- Job: hold the front bearings of an air-cooled router spindle true to the motor's frame, and close the motor cavity.
- Positions in mm from the frame's front face, plus toward the tool.
- Frame: aluminium tube, 65 outside, with a 59 mm register 9 deep. Four M4 threads on a 34 mm radius, 90° apart.
- Bearings: two 7005 (47 outside, 12 wide each) from −6 to 18. The outer rings' end faces start at 41 diameter.
- A ring threaded M52×1, from 18 to 24.5, clamps the outer rings from the front.
- The finished rotor, 30 across and with the bearings already on it, passes through from the front until they seat.
- Live winding starts at −11.5.
- Cooling air leaves 800 mm² of ducts round the tube, through a shell mouth of 76.5 bore ending at 8. Do not throttle it.
- Loads at the bearings' centre: 428 N sideways, 200 N axially either way.
- It warms by about 50 K, among dust and chips.
- Quantity: 5,000 a year.

Steel keeps the bearing seat to size. An aluminium seat would open by 47 × 11e-6 × 50 = 0.026 mm more than the bearings, against 0.004 mm of drawn play. The housing is C45, turned, with its lobes milled.

- **One axis.** The 47.004 mm seat, 58.99 mm spigot and flange face are ground true to each other. Undercuts at both shoulders let the parts seat square.
- **Shoulder.** With its 41 mm bore it touches only the outer ring and lets the rotor through. The spigot ends at −8.5, leaving 3 mm of air to the winding.
- **Front end.** The seat stops 0.3 mm short of the bearing's face, so the threaded ring presses on the bearing.
- **Flange.** At 66 mm it covers the frame's tube. Only four 10 mm lobes reach out to the screws, leaving over 900 mm² for air in the shell's mouth. At the frame's face, though, square edges would throttle the ducts: the flange would stand 0.5 mm proud of the tube, and each lobe 1 mm proud of the frame's 8 mm screw rib on either side, which would cover about 120 mm² and leave 680 of the 800. So the rear edges of the flange and of the lobes' sides have a 1 mm × 45° chamfer, which keeps the opening at about 780 mm²; the lobes' tips stay square.
- **Screws.** The aluminium register opens when warm, so friction holds the housing: at about 3 kN a screw, 4 × 3,000 × 0.15 = 1,800 N against 428 N.

CAD program (build123d, mm):

```python
"""Front housing."""

from math import cos, dist, radians, sin
from build123d import *

SEAT_PLAY = 0.004
REGISTER_PLAY = 0.01
EDGE = 0.5
SMALL_EDGE = 0.3
UNDERCUT = 0.6
UNDERCUT_W = 2
REGISTER_RELIEF = 1.1
CLEAR = {3: 3.4, 4: 4.5}
SCREW_R, SCREW_ANGLES = 34, (0, 90, 180, 270)
FRONT_REGISTER = 59
B7005 = FRONT_BORE, FRONT_INNER, FRONT_OUTER, FRONT_D, FRONT_W, FRONT_CORNER = 25, 31, 41, 47, 12, 0.6
FRONT_SET = 2 * FRONT_W
NOSE_D, NOSE_L, ROOT_D, ROOT_H = 58.5, 15.5, 60, 1
FLANGE_D, FLANGE_T, LOBE_D, LOBE_W, LOBE_ROOT = 66, 9, 74.8, 10, 3.5
DUCT_EDGE = 1  # chamfer that keeps the flange's rear edges out of the air ducts
SINK_D, SINK_DEPTH = 7.5, 4.5
SPIGOT_L, SHOULDER_T = 8.5, 2.5
NOSE_Z = FLANGE_T + NOSE_L
SEAT_Z = SHOULDER_T - SPIGOT_L
RETAINER_D = 52
RETAINER_RELIEF = 2
UP = (Align.CENTER, Align.CENTER, Align.MIN)
OUTWARD = (Align.MIN, Align.CENTER)


def polar(r, angle):
    return r * cos(radians(angle)), r * sin(radians(angle))


def chamfered(rows):
    """(radius, z) corners from (diameter, z) rows; a third number chamfers that corner."""
    points, corners = [(row[0] / 2, row[1]) for row in rows], []
    for i, (row, p) in enumerate(zip(rows, points)):
        if len(row) == 2:
            corners.append(p)
            continue
        for q in (points[i - 1], points[(i + 1) % len(points)]):
            corners.append(tuple(a + (b - a) * row[2] / dist(p, q) for a, b in zip(p, q)))
    return corners


def half_section(*rows):
    """The section of a turned piece, ready to revolve."""
    with BuildSketch(Plane.XZ) as sketch:
        Polygon(*chamfered(rows), align=None)
    return sketch.sketch


def star(root_d, tip_d, arms, radius):
    """A disc with (angle, width) arms out to tip_d, filleted at their roots."""
    with BuildSketch() as sketch:
        for angle, width in arms:
            Rectangle(tip_d, width, rotation=angle, align=OUTWARD)
        Circle(tip_d / 2, mode=Mode.INTERSECT)
        Circle(root_d / 2)
        fillet([v for v in sketch.vertices() if abs(Vector(v).length - root_d / 2) < 0.01], radius)
    return sketch.sketch


FRONT_LOBES = [(a, LOBE_W) for a in SCREW_ANGLES]
RELIEF_Z = SEAT_Z + FRONT_SET - 0.3

spigot, bore, relief = FRONT_REGISTER - REGISTER_PLAY, FRONT_D + SEAT_PLAY, RETAINER_D + 0.3
with BuildPart() as housing:
    extrude(star(FLANGE_D, LOBE_D, FRONT_LOBES, LOBE_ROOT), FLANGE_T)
    rear_edges = housing.edges().group_by(Axis.Z)[0]
    chamfer([e for e in rear_edges if (e @ 0.5).length < LOBE_D / 2 - 0.01], DUCT_EDGE)  # all but the lobes' tips
    revolve(half_section(
        (0, NOSE_Z), (NOSE_D, NOSE_Z, EDGE), (NOSE_D, FLANGE_T + ROOT_H), (ROOT_D, FLANGE_T + ROOT_H, SMALL_EDGE), (ROOT_D, 0),
        (spigot - UNDERCUT, 0), (spigot - UNDERCUT, -REGISTER_RELIEF), (spigot, -REGISTER_RELIEF), (spigot, -SPIGOT_L, EDGE), (0, -SPIGOT_L)))
    revolve(half_section(
        (0, NOSE_Z), (RETAINER_D, NOSE_Z), (RETAINER_D, RELIEF_Z + RETAINER_RELIEF), (relief, RELIEF_Z + RETAINER_RELIEF), (relief, RELIEF_Z),
        (bore, RELIEF_Z, EDGE), (bore, SEAT_Z), (FRONT_OUTER, SEAT_Z), (FRONT_OUTER, -SPIGOT_L), (0, -SPIGOT_L)), mode=Mode.SUBTRACT)
    with Locations((0, 0, SEAT_Z)):
        Cylinder((FRONT_D + UNDERCUT) / 2, UNDERCUT_W, align=UP, mode=Mode.SUBTRACT)
    with Locations(*[(*polar(SCREW_R, a), FLANGE_T) for a in SCREW_ANGLES]):
        CounterBoreHole(CLEAR[4] / 2, SINK_D / 2, SINK_DEPTH)

result = housing.part
```
